On a 1/32 launcher model, a crank wheel shows how the rail is raised. It is fixed and never turns.

- Scale size: 6.7 mm across the rim, with a crank knob.
- It plugs into the side of a gear case. Take the case's side face as datum, with the shaft's axis square to it.
- The socket is 1.6 mm across and 3.1 mm deep. From 1.7 mm down, a ledge fills one side to within 0.45 mm of the axis.
- The ledge is on the strut's underside. The knob must point along the strut, toward its head.
- The rail's side face lies 6.75 mm out from the case; the wheel must show outside it.
- No working load. It is dusted with a soft brush, indoors.
- 300 pieces a year.

The wheel must show beyond the rail, so its plane is 7.7 mm out. The 0.9 mm thick rim then clears the line of the rail's face by 0.5 mm.

The socket fixes the shaft: 1.4 mm across and 2.9 mm deep, with 0.1 mm a side and 0.2 mm at the end for glue. A flat 0.35 mm off the axis over the last 1.2 mm passes the ledge only with the knob toward the strut's head. The glue gap leaves about 10° of play each way, even with the shaft centred, so the knob is lined up with the strut by eye before the glue takes. The flat's shoulder lands on the ledge and stops the shaft at its depth.

Resin printing makes rim, four spokes, hub, knob and shaft in one piece. The shaft points toward the plate, so support marks stay on the back.

The knob's 0.7 mm stem is the weak point. At 27 MPa it carries 0.034 × 27 / 2.5 = 0.4 N at the knob's end. A brush is safe; a finger may break it.

CAD program (CadQuery, mm):

```python
"""Handwheel."""

import cadquery as cq

END_ROOM = 0.2  # beyond the shaft's tip, so that it does not bottom before its shoulder lands
LEAD_IN = 0.3  # chamfer on the shaft's tip and on its flat
WALL = 0.6  # thickness of the spokes, and of the gear case's wall behind the socket
EDGE_BREAK = 0.15
STUD_H = 0.3  # small hexagon heads
CASE_W = 3.7
WHEEL_D, RIM_D, WHEEL_Z = 6.7, 0.9, 7.7
SPOKES, SPOKE_W = 4, 0.8
HUB_D, HUB_L, HUB_NUT_D, SHAFT_D = 1.6, 1.4, 1.2, 1.4
SHAFT_SEAT = CASE_W - WALL - END_ROOM  # how deep the shaft is glued into the gear case
SHAFT_FLAT, SHAFT_FLAT_L = 0.35, 1.2  # the flat that clocks the knob, and whose shoulder stops the shaft: from the axis, and its length
KNOB_D, KNOB_STEM_D, KNOB_L = 1.1, 0.7, 2.4

rim_r = (WHEEL_D - RIM_D) / 2

shaft = (
    cq.Workplane("XY", origin=(0, 0, -SHAFT_SEAT))
    .circle(SHAFT_D / 2)
    .extrude(WHEEL_Z + SHAFT_SEAT)
    .faces("<Z")
    .edges()
    .chamfer(LEAD_IN)
)
flat = (  # the flat and its lead-in
    cq.Workplane("YZ", origin=(0, SHAFT_FLAT, -SHAFT_SEAT))
    .polyline([(-LEAD_IN, 0), (SHAFT_D, 0), (SHAFT_D, SHAFT_FLAT_L), (0, SHAFT_FLAT_L), (0, LEAD_IN)])
    .close()
    .extrude(SHAFT_D, both=True)
)

# A round stub that enters nothing: its edge is only broken.
hub = (
    cq.Workplane("XY", origin=(0, 0, WHEEL_Z - HUB_L / 2))
    .circle(HUB_D / 2)
    .extrude(HUB_L)
    .faces(">Z")
    .edges()
    .chamfer(EDGE_BREAK)
)
hub_nut = (
    cq.Workplane("XY", origin=(0, 0, WHEEL_Z + HUB_L / 2))
    .polygon(6, HUB_NUT_D)
    .extrude(STUD_H)
)

rim = (
    cq.Workplane("XZ")
    .moveTo(rim_r, WHEEL_Z)
    .circle(RIM_D / 2)
    .revolve(360, (0, 0, 0), (0, 1, 0))
)

# crank knob
knob_stem = cq.Workplane("XY", origin=(rim_r, 0, WHEEL_Z)).circle(KNOB_STEM_D / 2).extrude(KNOB_L)
knob = cq.Workplane("XY", origin=(rim_r, 0, WHEEL_Z + KNOB_L)).sphere(KNOB_D / 2)

wheel = shaft.cut(flat).union(hub).union(hub_nut).union(rim).union(knob_stem).union(knob)

spoke = cq.Workplane("XY", origin=(rim_r / 2, 0, WHEEL_Z)).box(rim_r, SPOKE_W, WALL)
for i in range(SPOKES):
    wheel = wheel.union(spoke.rotate((0, 0, 0), (0, 0, 1), i * 360 / SPOKES))

result = wheel
```
